The front of a low robot's shell has an open slot for its scanner. Below the slot, a sloping steel lip ends in the air above the floor, and its edge needs a wall beneath it that closes the nose.

- Datum: the floor, and the middle of the robot's plan.
- The lip's lower edge is 80 mm up and follows the outline: sides 590 mm apart, corners of 70 mm radius, and a front bowed to about 1,349 mm radius whose nose is 402 mm ahead.
- The side walls, of 1.2 mm steel, end 60 mm ahead of the middle. Their lower edge is 49 mm up. The joints must vanish under paint.
- Two supports for the shell are welded to its inner face.
- Hands grip the lower edge when the shell is lifted.
- 500 a year.

Because the outline curves in plan only, a flat strip can be rolled to it; no press tool is needed. It is cut from 1.2 mm DC01, the same thickness as the side walls, so the butt joints can be welded and ground flush.

The strip is 31 mm high, from the walls' lower edge to the lip. It is one piece about 1,176 mm long on its outer face, running from one side wall round the nose to the other. A seam at the front would be one more weld to grind where it shows most.

The lower edge is broken by 0.3 mm on both sides, for the hands that lift the shell. The upper edge is broken outside only, where it meets the lip. There are no holes: lip, walls and supports are all welded.

The part in CadQuery (millimetres):

```python
"""Lip skirt."""

from math import cos, radians, sin
import cadquery as cq

LENGTH = 804
WIDTH = 590
END, SIDE = LENGTH / 2, WIDTH / 2
CORNER_R = 70
BOW_ANGLE = 10
BOW_FLAT = 3  # a short flat between the bow and each corner
BOW_R = (SIDE - BOW_FLAT * cos(radians(BOW_ANGLE)) - CORNER_R * (1 - sin(radians(BOW_ANGLE)))) / sin(radians(BOW_ANGLE))
SIDE_FRONT = -END + BOW_R * (1 - cos(radians(BOW_ANGLE))) + BOW_FLAT * sin(radians(BOW_ANGLE)) + CORNER_R * cos(radians(BOW_ANGLE))
EDGE_BREAK = 0.3  # on both sides of the lower edge, which hands grip, and outside on the upper edge
SKIN = 1.2
SKIRT_Z = 49
LIP_Z = 80
SLOT_END = -60


def on_arc(centre, radius, angle):
    """The point of an arc at this angle from +x."""
    return centre[0] + radius * cos(radians(angle)), centre[1] + radius * sin(radians(angle))


def front(inset=0):
    """The front of the robot's outline, filled, from the skirt's lower edge to the lip."""
    side = SIDE - inset
    corner = (SIDE_FRONT, SIDE - CORNER_R)
    corner_mid = on_arc(corner, CORNER_R - inset, 135 - BOW_ANGLE / 2)
    corner_end = on_arc(corner, CORNER_R - inset, 180 - BOW_ANGLE)
    bow_end = on_arc((-END + BOW_R, 0), BOW_R - inset, 180 - BOW_ANGLE)
    return (
        cq.Workplane("XY", origin=(0, 0, SKIRT_Z))
        .moveTo(SLOT_END, side)
        .lineTo(SIDE_FRONT, side)
        .threePointArc(corner_mid, corner_end)
        .lineTo(*bow_end)
        .threePointArc((-END + inset, 0), (bow_end[0], -bow_end[1]))
        .lineTo(corner_end[0], -corner_end[1])
        .threePointArc((corner_mid[0], -corner_mid[1]), (SIDE_FRONT, -side))
        .lineTo(SLOT_END, -side)
        .close()
        .extrude(LIP_Z - SKIRT_Z)
    )


def rim_edges(part, face):
    """The outer and inner edges of an upright wall's rim on this face."""
    return part.faces(face).edges().filter(lambda e: e.Length() > 2 * SKIN)


def outer_edges(part, face):
    """Those of them that lie on the robot's outline."""
    outline = front().faces(face).wires().val()
    return rim_edges(part, face).filter(
        lambda e: cq.Vertex.makeVertex(*e.positionAt(0.5).toTuple()).distance(outline) < SKIN / 2
    )


# The strip under the lip; its butt welds to the side walls are ground flush.
skirt = front().cut(front(SKIN))

result = rim_edges(skirt, "<Z").add(outer_edges(skirt, ">Z")).chamfer(EDGE_BREAK)
```
